Glass is held by friction on a ring of rubber, and this is that ring for a 300 mm suction pad. It is carried by an aluminium plate, 268 mm in diameter, whose rim lies between 9 and 15 mm from the glass when the pad first touches; air leaves through a 13 mm port, 85 mm from the centre along the program's +Y axis. At 60 kPa of vacuum the pad is pressed on with 4.16 kN and must bear 1.93 kN along the glass while 0.34 kN pulls the glass away with the pane upright. As the pane is tilted toward level, the worst comes at 28 degrees off plumb, with 1.73 kN along the glass and 0.92 kN away from the pad, so friction of at least 0.54 is needed. It has to seal on dusty panes outdoors and leave none of the plate touching them. Ten go on a lifter, 1,500 a year.

Sealing wants soft, thin rubber, while carrying wants a firm face, so the ring has a separate zone for each. A thin lip at 300 mm touches first. Once vacuum draws the pad in by 5 mm, a flat land from 208 to 256 mm takes the force. A groove between them lets the lip bend.

Twelve ribs, 6 mm wide and 4 mm high, support the glass inside the land. With the land they spread 4.2 kN over about 21,500 mm², or 0.19 MPa. They start 25 mm from the centre, so air passes between all sectors, and they leave the port free. Six shallow channels lead the vacuum across the land to the lip.

NBR is moulded and cured round the finished plate. It wraps the rim and runs back to 242 mm on the rear, so the bond does not rely on one face. Friction is still to be tested.

The part in build123d (millimetres):

```python
"""Pad seal. Vulcanised round the plate's rim: a soft lip that seals, and a land and ribs that carry the pane by friction."""

from build123d import *

PAD_D, SEAL_BACK_D, SEAL_TOP, SEAL_LAND_D, SEAL_LAND = 300, 242, 21, 208, 5
SEAL_CHANNELS, SEAL_CHANNEL_W = 6, 4  # lead the vacuum across the bearing land
SEAL_RIBS, SEAL_RIB_W, SEAL_RIB_FROM = 12, 6, 25  # carry the glass inside the land
PLATE_D, PLATE_FACE, PLATE_RIM = 268, 9, 15

shoulder, lip = PLATE_D + 16, 3
with BuildPart() as seal:
    with BuildSketch(Plane.XZ) as section:
        Polygon(*[(d / 2, z) for d, z in [(SEAL_BACK_D, PLATE_RIM), (PLATE_D, PLATE_RIM), (PLATE_D, PLATE_FACE), (SEAL_LAND_D - 4, PLATE_FACE), (SEAL_LAND_D, SEAL_LAND),
                                          (PLATE_D - 12, SEAL_LAND), (PLATE_D - 8, SEAL_LAND + 2), (PLATE_D + 4, SEAL_LAND + 2), (PAD_D - lip, 0), (PAD_D, 0), (PAD_D - lip, lip),
                                          (shoulder, PLATE_FACE), (shoulder - 4, SEAL_TOP), (SEAL_BACK_D, SEAL_TOP)]], align=None)
        fillet(section.vertices().group_by(Axis.Y)[-1], 3)
    revolve(axis=Axis.Z)
    with BuildSketch(Plane.XY.offset(SEAL_LAND)):
        with PolarLocations((SEAL_LAND_D + PLATE_D - 12) / 4, SEAL_CHANNELS):
            Rectangle((PLATE_D - SEAL_LAND_D) / 2 + 2, SEAL_CHANNEL_W)
    extrude(amount=1.5, mode=Mode.SUBTRACT)
    with BuildSketch(Plane.XY.offset(PLATE_FACE)):
        with PolarLocations(SEAL_RIB_FROM, SEAL_RIBS, 180 / SEAL_RIBS):
            Rectangle(SEAL_LAND_D / 2 + SEAL_RIB_W - SEAL_RIB_FROM, SEAL_RIB_W, align=(Align.MIN, Align.CENTER))
    extrude(amount=SEAL_LAND - PLATE_FACE, taper=8)

result = seal.part
```
